A servo's lead gets tugged and bent where it leaves the case, and this piece has to protect it there. Fifty thousand a year.

Measure x from the middle of the case and heights from the lead's axis, in mm. The lead is flat: three 1.2 cores side by side, 3.6 wide, running along x. It leaves through an end wall that lies between x −19.05 and −20.17. The opening is 5.0 wide and reaches from −1.2 to +0.9. It is open at the top until the upper case closes it, so the piece can be laid in from the open side.

Inside, the floor is at −1.7, solid corner blocks begin 4.2 either side of the axis, and the circuit board ends at x −15.7. Outside there is room to x −28. A pull must go into the case and never reach the soldered joints.

The lead has to bend gently outside and hold fast inside, so I mould TPU straight over it. The mould parts along the lead's middle, and the rubber bonds to the insulation.

An inner flange, 7.4 × 3.0 mm and 1.2 mm thick, takes the pull. It overlaps the opening by 1.2 mm on each side. The neck is 5.0 mm wide, like the opening, but 2.4 mm high against 2.1 mm, so the closed case squeezes it by 0.3 mm.

Outside, a 6.6 × 3.9 mm collar covers the opening and stops the piece from being pushed in. From there the sleeve tapers over 4 mm, from 5.6 × 3.0 to 4.6 × 2.1 mm. It grows more flexible toward its tip, which spreads the bend instead of leaving it at the wall.

CAD program (CadQuery, mm):

```python
"""Strain relief. Moulded over the lead, to whose insulation it bonds; the flange hands a pull on to the case."""

import cadquery as cq

CORE_D = 1.2
CORE_WEB = 0.5
RELIEF_TIP_X, RELIEF_TIP, RELIEF_ROOT = -25.7, (4.6, 2.1), (5.6, 3.0)
COLLAR_X, COLLAR_T, COLLAR = -21.7, 1.2, (6.6, 3.9)
NECK, FLANGE, FLANGE_X, FLANGE_T = (5.0, 2.4), (7.4, 3.0), -18.9, 1.2


def across(x):
    """The plane square to the lead at x."""
    return cq.Workplane("YZ", origin=(x, 0, 0))


def rounded(size, radius):
    """A rectangle with rounded corners."""
    return cq.Sketch().rect(*size).vertices().fillet(radius).reset()


def flat_lead(start, end):
    """A straight length of the three joined cores."""
    profile = cq.Sketch().rect(2 * CORE_D, CORE_WEB)
    for place in (-1, 0, 1):
        profile = profile.push([(place * CORE_D, 0)]).circle(CORE_D / 2).reset()
    return across(start).placeSketch(profile.clean()).extrude(end - start)


tip = rounded(RELIEF_TIP, 0.3)
root = rounded(RELIEF_ROOT, 0.3).moved(cq.Location(cq.Vector(0, 0, COLLAR_X - RELIEF_TIP_X)))
relief = across(RELIEF_TIP_X).placeSketch(tip, root).loft(ruled=True)

collar = across(COLLAR_X).placeSketch(rounded(COLLAR, 0.5)).extrude(COLLAR_T)
relief = relief.union(collar).faces(">X").edges().fillet(0.25)

neck = across(COLLAR_X).placeSketch(rounded(NECK, 0.3)).extrude(FLANGE_X - COLLAR_X)
flange = across(FLANGE_X).placeSketch(rounded(FLANGE, 0.5)).extrude(FLANGE_T)
relief = relief.union(neck).union(flange)

result = relief.cut(flat_lead(RELIEF_TIP_X, FLANGE_X + FLANGE_T))
```
